Moving arm for a 240 V, 40 A breaker pole. Datum: its pivot, arm closed; the fixed contact lies toward −X, Y is up, Z across.

- It turns 35.5° as it opens; with the handle off, the spring throws it some 5° further, until the backs of its legs meet a 4 mm round stop in the case. It rocks in two sockets of 4.6 mm bore in the handle's fork, 3.1 to 6 mm either side of the middle; the fork itself turns 34° the other way.
- The silver contact, 6 mm across on a 2.4 mm shank, is brazed on at X −11.8, Y −25.7.
- A 5.5 mm spring and a 1.2 mm cradle share the middle plane. The spring hooks on a 2 x 12 mm pin at (−7.5, −21.7) and pulls 25 N, along a line 3.7 mm from the pivot.
- To force the arm open, a second 2 x 12 mm pin presses down on it, at (−3.7, −1.2) with the handle off and (−6.8, −2.7) when tripped.
- A braid is welded to one side.

The case leaves 12.5 mm across beside the heads, and 20 mm from 4 mm below the pivot down, where the braid lies. Arcs strike at the contact. Volume: 60,000 a year.

Spring and cradle occupy the middle, so the arm has to straddle them. I fold it as a U from 1.2 mm copper: two legs, 12 mm over the outside, leave 9.6 mm between them for the 5.5 mm spring. To the case they leave 0.25 mm a side beside the heads, and 4 mm further down, where the braid lies.

Each leg ends in a round head of 4.4 mm that rocks in its socket. A web joins the legs at the bottom, 8.8 mm high. It carries the contact, with a 2.5 mm hole for the shank, and stands between the arc and the spring's hook.

The spring gives 25 N x 3.7 mm = 92 N mm about the pivot, so the contact closes with 92/25.7 = 3.6 N. Near the heads each leg has a cam edge that follows the opening pin's track, so the pin finds a face in both positions.

The leg with the braid has about 6 mm² at its waist, some 6.7 A/mm² over a short length. At this volume a progressive die pierces and folds it; the anchor pin's holes are drilled in line afterwards.

The part in CadQuery (millimetres):

```python
"""Contact arm. Two legs with round heads straddle spring and cradle; the web carries the contact, and shields the spring's anchor from the arc."""

import cadquery as cq
from math import asin, atan2, cos, degrees, dist, radians, sin

HANDLE_THROW = 18
HANDLE_OFF = 16
HANDLE_HALF = 6
HANDLE_CRANK = 14
HANDLE_LOBE = 4
LINE_T = 2
LINE_SEAT_X = -12
TIP_T = 2
TIP_Y = -39
CROWN_HIGH = 1.5
TIP_SHANK = 2.5
ARM_T, ARM_HEAD, ARM_TOE_Y, ARM_KNEE_Y, ARM_ANCHOR, ARM_OPEN = 1.2, 2.2, -28.8, -20, (-7.5, -21.7), 35.5  # about the arm's own pivot, closed
ARM_NECK_FRONT, ARM_NECK_BACK, ARM_WAIST, ARM_HEEL = (0, -1.5), (0.3, -0.3), (-6.8, -12.5, 4), (-4.6, ARM_TOE_Y)
ARM_CAM = [(-0.7, 0.6), (6.6, 1)]  # the cam's ends along the kicker's track, and their radii
STOP_D = 4
ARM_STOP_GAP = {"off": 2.4, "tripped": 0.8}  # the kicker leaves the open arm this short of its stop, so that a reset doesn't bind
CRADLE_PIVOT = (-11.5, -26.5)
CRADLE_TRIP = 22.5
CRADLE_TIP_Y = -24
KICKER_AT = (-6.2, -16.6)
KICKER_D = 2


def turned(point, angle, about=(0, 0)):
    x, y, a = point[0] - about[0], point[1] - about[1], radians(angle)
    return (about[0] + x * cos(a) - y * sin(a), about[1] + x * sin(a) + y * cos(a))


def plus(a, b):
    return (a[0] + b[0], a[1] + b[1])


def polar(start, length, angle):
    return plus(start, turned((length, 0), angle))


def bearing(a, b):
    return degrees(atan2(b[1] - a[1], b[0] - a[0]))


def beside(a, b, along, left):
    """The point so far along the line from a to b, and so far to its left."""
    return plus(a, turned((along, left), bearing(a, b)))


def crossing(line, other):
    """Where two lines meet, each given by two points."""
    start, end = (turned(point, -bearing(*other), other[0])[1] - other[0][1] for point in line)
    return beside(*line, dist(*line) * start / (start - end), 0)


def arm_pivot(handle):
    return turned((0, -HANDLE_CRANK), handle)


FIXED_TIP_X = LINE_SEAT_X + LINE_T / 2
ARM_FACE = FIXED_TIP_X + TIP_T + CROWN_HIGH - arm_pivot(HANDLE_THROW)[0]
ARM_TIP_Y = TIP_Y - arm_pivot(HANDLE_THROW)[1]
ARM_KNEE_X = ARM_FACE + 2 * ARM_T
ARM_OFF = arm_pivot(-HANDLE_OFF)
POLE_STOP = crossing([plus(ARM_OFF, turned(beside(ARM_NECK_BACK, ARM_HEEL, along, STOP_D / 2 + ARM_STOP_GAP["off"]), ARM_OPEN)) for along in (0, 1)],
                     [turned((x, CRADLE_TIP_Y - STOP_D / 2), -CRADLE_TRIP, CRADLE_PIVOT) for x in (0, 1)])
RESET_FACE = ARM_OFF[0] - HANDLE_LOBE


def tripped_pose():
    """The handle rests on the fallen cradle's tab, and the arm stands open."""
    tab, _ = turned(turned((RESET_FACE, 0), -CRADLE_TRIP, CRADLE_PIVOT), CRADLE_TRIP)
    handle = degrees(asin((tab + HANDLE_LOBE) / HANDLE_CRANK)) - CRADLE_TRIP
    pivot = arm_pivot(handle)
    edge = bearing(ARM_NECK_BACK, ARM_HEEL)
    _, edge_offset = turned(ARM_NECK_BACK, -edge)
    arm = bearing(pivot, POLE_STOP) - degrees(asin((edge_offset + STOP_D / 2 + ARM_STOP_GAP["tripped"]) / dist(pivot, POLE_STOP))) - edge
    return {"handle": handle, "arm": arm, "cradle": -CRADLE_TRIP}


POSES = {"off": {"handle": -HANDLE_OFF, "arm": ARM_OPEN, "cradle": 0},
         "tripped": tripped_pose()}


def kicker_on_arm(state):
    """Where the cradle's kicker pin stands, as seen from the arm."""
    pose = POSES[state]
    pivot, pin = arm_pivot(pose["handle"]), turned(KICKER_AT, pose["cradle"], CRADLE_PIVOT)
    return polar((0, 0), dist(pivot, pin), bearing(pivot, pin) - pose["arm"])


def outline(corners):
    """A closed outline with rounded corners."""
    points = [c[:2] for c in corners]
    shape = cq.Sketch().polygon(points + points[:1])
    for x, y, radius in (c for c in corners if len(c) == 3):
        shape = shape.vertices(cq.selectors.NearestToPointSelector((x, y, 0))).fillet(radius).reset()
    return shape


def channel(cheek, wide, thickness, back, span):
    """A U of sheet: two cheeks, and a web whose outside lies at the level back, bent toward them at a radius of one thickness."""
    flat = wide / 2 - 2 * thickness  # half the web's width between the bends
    ends = back + 2 * thickness
    outer, inner = 2 * thickness * cos(radians(45)), thickness * cos(radians(45))
    web = (
        cq.Workplane("ZX", origin=(0, span[0], 0))
        .moveTo(-flat, back)
        .lineTo(flat, back)
        .threePointArc((flat + outer, ends - outer), (wide / 2, ends))
        .lineTo(wide / 2 - thickness, ends)
        .threePointArc((flat + inner, ends - inner), (flat, back + thickness))
        .lineTo(-flat, back + thickness)
        .threePointArc((-flat - inner, ends - inner), (thickness - wide / 2, ends))
        .lineTo(-wide / 2, ends)
        .threePointArc((-flat - outer, ends - outer), (-flat, back))
        .close()
        .extrude(span[1] - span[0])
    )
    side = cq.Workplane("XY", origin=(0, 0, wide / 2 - thickness)).placeSketch(cheek).extrude(thickness)
    return web.union(side).union(side.mirror("XY"))


def arm_leg():
    """The kicker meets its cam when the cradle falls, or well past the snap on the way to off, and so prises welded contacts apart."""
    cam = [(*beside(kicker_on_arm("off"), kicker_on_arm("tripped"), along, KICKER_D / 2), radius) for along, radius in ARM_CAM]
    leg = outline([ARM_NECK_FRONT, *cam, ARM_WAIST, (ARM_KNEE_X, ARM_KNEE_Y), (ARM_KNEE_X, ARM_TOE_Y), (*ARM_HEEL, 1), ARM_NECK_BACK])
    return leg.circle(ARM_HEAD).clean()


contact_hole = cq.Workplane("YZ", origin=(ARM_FACE, ARM_TIP_Y, 0)).circle(TIP_SHANK / 2).extrude(ARM_T)
anchor_hole = cq.Workplane("XY", origin=(*ARM_ANCHOR, 0)).circle(KICKER_D / 2).extrude(HANDLE_HALF, both=True)

arm = (
    channel(arm_leg(), 2 * HANDLE_HALF, ARM_T, ARM_FACE, (ARM_TOE_Y, ARM_KNEE_Y))
    .cut(contact_hole)
    .cut(anchor_hole)
)

result = arm
```
